Datum: the front face of a bulkhead, forward positive. A screw through it moves a 25 kg battery inside an underwater vehicle.

- Nut: bronze, 22 mm long, threaded to match you. At mid-travel it lies from −71 to −49 mm, and it moves 30 mm each way.
- Bearings: two 608 (8 x 22 x 7 mm), side by side from 2 to 16 mm. They take thrust both ways and must be clamped to the screw, with a 1.5 mm spacer ring and a thin M8x1 nut 4 mm thick.
- Coupling: 6 mm bore with a set screw, starting at 25 mm. The set screw is at 31 mm, and the gearmotor's shaft fills the bore from 38 mm on.

The gearmotor turns at 60 rpm and gives 0.6 N m, 1 N m at stall. The battery pulls with up to 175 N. Full travel may take 40 s, and the battery must stay put with the power off. Dry hull. One per vehicle, six a year.

Holding without power calls for a self-locking thread, and 60 mm in 40 s at 60 rpm needs at least 1.5 mm a turn. M12 x 1.75 does both: 34 s for full travel, and a slope of 0.05, well below bronze on steel's friction of about 0.2. At 175 N it takes about 0.27 N m.

The nut sweeps from −101 to −19 mm, so the thread runs from −110 to −16, where a relief groove ends it.

A 12 mm collar stops at 2 mm and bears on the first bearing. The 8 mm seat follows, then M8x1 from 16 to 23 mm for the nut that clamps both bearings against the collar. The 5.98 mm end has a flat for the coupling's screw. At stall a round 6 mm section sees 16 × 1,000 / (π × 6³) = 24 MPa, and the flat adds a little.

It is turned from stainless 316 bar, with the flat milled last.

The part in FreeCAD (millimetres):

```python
"""Lead screw. From the fore bulkhead's front face: M12 for the nut, collar, two 608 seats, M8x1 for the lock nut, end for the coupling."""

import FreeCAD as App
import Part
from FreeCAD import Vector

SCREW_D = 12
SCREW_THREAD = (-110, -16)
BLOCK_SEAT = 2
SCREW_FLAT = (25, 35, 2.5)  # from, to, height over the axis


def outline(*corners):
    """A closed profile; a corner's third figure is a chamfer."""
    points = []
    for i, (x, y, *edge) in enumerate(corners):
        corner = Vector(x, y, 0)
        if edge:
            for other in (corners[i - 1], corners[(i + 1) % len(corners)]):
                along = Vector(other[0], other[1], 0) - corner
                points.append(corner + along * (edge[0] / along.Length))
        else:
            points.append(corner)
    return Part.Face(Part.makePolygon(points + points[:1]))


LOCK_THREAD = (BLOCK_SEAT + 14, BLOCK_SEAT + 21)

(tip, run_out), (lock, tail), (start, end, height), r = SCREW_THREAD, LOCK_THREAD, SCREW_FLAT, SCREW_D / 2
screw = outline(
    (tip, 0), (tip, r, 1.2), (run_out, r), (run_out, 4.7), (run_out + 4, 4.7), (run_out + 4, r), (BLOCK_SEAT, r, 0.3), (BLOCK_SEAT, 4), (tail, 4, 0.7),
    (tail, 2.99), (end, 2.99, 0.4), (end, 0)).revolve(Vector(0, 0, 0), Vector(1, 0, 0), 360)
screw = screw.cut(Part.makeBox(2 * (end - start), 8, 2, Vector(start, -4, height)))

result = screw
Part.show(result)
```
